- Two of these stiffen the long, thin plate of a vacuum gripper and carry its ejectors.
- Datum: the rail's middle, y along it. The plate is 8 mm thick and 930 long. The rails lie on it, 76 mm to each side of its centre line.
- Six cartons hang from the plate at y = ±80, ±240 and ±400, 20 kg in all.
- Two Ø18 posts at y = ±22 carry each rail. An M8 screw from under the plate clamps each post and must bear on solid metal.
- M5 screws come down through the ejectors and the rail into the plate at each carton's y. Two more hold a distributor, at 160 ± 45 on one rail and −160 ± 45 on the other.
- The ejectors' bodies hang 26 mm down between the rails and come within 14.5 mm of each rail's centre line.
- 600 a year, preferably all alike.

Stock box tube gives the stiffness for the price of a saw cut. I take 25 × 40 × 2.5 mm in 6063-T6, 860 long. It stands 2 mm clear of the ejectors' bodies, and its height leaves 14 mm under them.

Half the load hangs beyond the posts, shared by two rails: 1.67 × 9.81 × (0.378 + 0.218 + 0.058) = 10.7 N m each. At the post's holes, the weakest section, that makes about 6 MPa. The outermost carton sinks by about 0.1 mm.

An M8 screw would crush a hollow tube. So each post passes through the upper wall in an Ø18.5 hole and stands on the lower wall, where the screw clamps post, wall and plate.

Eight Ø5.5 holes go right through for the M5 screws. The distributor's pair lies on one side of the middle only; the second rail is the same piece turned end for end. The holes are drilled in a jig.

The model, in CadQuery:

```python
"""Gripper rail."""

import cadquery as cq

CUP_PITCH = 80
CUPS_ALONG = 12
RAIL_W = 25
RAIL_H = 40
RAIL_WALL = 2.5
RAIL_R = 3
RAIL_L = 860
POST_D = 18
POST_Y = 22
CLEAR = {2.5: 2.9, 3: 3.4, 4: 4.5, 5: 5.5, 6: 6.6, 8: 9, 10: 11, 16: 18}

ZONES = [(2 * k + 1 - CUPS_ALONG / 2) * CUP_PITCH for k in range(CUPS_ALONG // 2)]  # one for each carton, with six cups
BLOCK_Y, BLOCK_SCREWS = 2 * CUP_PITCH, (-45, 45)


def box_tube(w, h, wall, r, length):
    """Along y about the origin, w along x."""
    bore = (
        cq.Workplane("XY")
        .box(w - 2 * wall, length, h - 2 * wall)
        .edges("|Y")
        .fillet(max(r - wall, 0.01))
    )
    return cq.Workplane("XY").box(w, length, h).edges("|Y").fillet(r).cut(bore)


RAIL_POSTS = [(0, -POST_Y), (0, POST_Y)]
RAIL_SCREWS = [(0, y) for y in ZONES + [BLOCK_Y + y for y in BLOCK_SCREWS]]

rail = (
    box_tube(RAIL_W, RAIL_H, RAIL_WALL, RAIL_R, RAIL_L)
    .faces(">Z")
    .workplane(origin=(0, 0, RAIL_H / 2))
    .pushPoints(RAIL_POSTS)
    .cboreHole(CLEAR[8], POST_D + 0.5, 2 * RAIL_WALL)
    .pushPoints(RAIL_SCREWS)
    .hole(CLEAR[5])
)

result = rail
```
